This is the stiff core of a padded backrest, ten a year, for a seat whose patient is moved by two powered arms. It is screwed from behind to two uprights, 25 mm square and centred 200 mm apart, with M6 screws 120 mm below and 50 mm above the board's centre; the uprights end 145 mm above that centre, each under a 3 mm plug; a 40 mm foam pad is glued to its front and a cloth cover pulled round its edge. Two harness straps end on the rear face, 105 mm above the centre and 64 mm to either side, each held by an M6 screw and pulling with 175 N, and the patient leans on it with 350 N.

The board needs threads that can't pull out, a face for glue and an edge that takes staples. Plywood 12 mm thick gives all three and is quickly routed at ten a year.

It spans 200 mm between the uprights. With 350 N in the middle the moment is 17.5 Nm, or 2.4 MPa over a height of 310 mm, which is very little for plywood.

At 232 mm the board covers the uprights between its rounded corners and stands 3.5 mm past them on each side, so there the patient's arms meet padding and not steel. The corners are rounded to 15 mm, which lets the cover go round in small pleats, without a hard fold.

A softer rounding of 36 mm leaves the uprights bare at the top corners: the steel stands up to 7.6 mm out past the board, and its plug 11 mm. At 15 mm the board covers both, and still reaches 1.2 mm past the plugs at their tops, 148 mm above its centre. The designer of the foam pad and the cover is asked to give them the same 15 mm corners.

Six 7.5 mm holes take M6 tee nuts from the front, four for the uprights and two for the harness. Tightening the screw draws the nut's flange into the wood, and the foam covers it.

The model, in OpenSCAD:

```openscad
// Back board.

$fn = 96;

leg_x = 100;
ply = 12;
back = [232, 310];  // width, height
back_corner = 15;  // a corner over 17 bares the uprights' plugs
back_z = 640;
back_bolts = [for (x = [-leg_x, leg_x], y = [-120, 50]) [x, y]];
harness_x = 64;
harness_bolt_z = 745;
harness_bolts = [for (side = [-1, 1]) [side * harness_x, harness_bolt_z - back_z]];
bolt_hole = 7.5;
eps = 0.01;

module pad_plan(size, corner) {
    offset(r = corner)
        square([size[0] - 2 * corner, size[1] - 2 * corner], center = true);
}

module drill(diameter, depth, spots) {
    for (spot = spots)
        translate([spot[0], spot[1], -eps])
            cylinder(d = diameter, h = depth + 2 * eps);
}

difference() {
    linear_extrude(height = ply)
        pad_plan(back, back_corner);
    drill(bolt_hole, ply, concat(back_bolts, harness_bolts));
}
```
